A laboratory tube furnace has a ceramic heating tube packed in ceramic fibre. This part is the round shell that holds the fibre together and rests on the furnace's base. Datum: the middle of its length; angles count from straight down.

- Filling: 197.6 mm in diameter, 683 mm long, about 8 kg with the heating tube. It slides in from one end.
- End covers close both ends and stand 683 mm apart inside.
- Four 6 mm tie rods run outside, on a radius of 103.1 mm.
- A stainless saddle is welded along the underside.
- From below enter two ceramic bushes, 15.6 mm in diameter, at ±120 mm, and two 4 mm temperature probes, at 0 and 40 mm on the same side.
- An outer guard is steadied by two 2.9 mm tapping screws, at 40° to either side of the bottom, at mid-length.
- Hot, dry air; no coating that could burn off.
- One a year.

The shell must stand heat without a coating and be welded to a stainless saddle, so it is stainless steel 304. The filling weighs only 8 kg, and 1 mm sheet rolled to a closed cylinder carries that easily.

The diameter is nearly fixed by the neighbours. The filling needs more than 197.6 mm inside, and the tie rods leave 2 × (103.1 − 3) = 200.2 mm outside. An outside of 200 mm gives 198 mm inside, so both fit. The length is 683 mm, from cover to cover.

All holes are laser-cut in the flat blank before rolling: two of 16 mm for the bushes, two of 5 mm for the probes and two pilot holes of 2.2 mm for the tapping screws. The seam is welded and lies on top, opposite the saddle and the holes, so no weld crosses them.

CAD program (CadQuery, mm):

```python
"""Inner can. Its axis is z, from the middle of its length, and +x points straight down."""

import cadquery as cq

BARREL_L = 685
SKIN_T = 1
COVER_SCREW_TURNS = (40, 120, 240, 320)
GUARD_STAY_TURNS = COVER_SCREW_TURNS[::3]
GUARD_PILOT = 2.2
CAN_L = BARREL_L - 2 * SKIN_T
CAN_D, CAN_ARC = 200, 359.7
LEAD_XS, LEAD_HOLE, PROBE_XS = (-120, 120), 16, (0, 40)


def rolled(d, arc, length):
    """A rolled sheet about z, its gap centred on -x."""
    return (
        cq.Workplane("XZ")
        .moveTo((d - SKIN_T) / 2, 0)
        .rect(SKIN_T, length)
        .revolve(arc, (0, 0), (0, 1))
        .rotate((0, 0, 0), (0, 0, 1), -arc / 2)
    )


CAN_HOLES = [(LEAD_HOLE, 0, x) for x in LEAD_XS] + [(5, 0, x) for x in PROBE_XS] + [(GUARD_PILOT, turn, 0) for turn in GUARD_STAY_TURNS]  # diameter, turn, place

can = rolled(CAN_D, CAN_ARC, CAN_L)
for d, turn, x in CAN_HOLES:
    drill = cq.Workplane("YZ", origin=(CAN_D / 2, 0, x)).circle(d / 2).extrude(5, both=True)
    can = can.cut(drill.rotate((0, 0, 0), (0, 0, 1), turn))

result = can
```
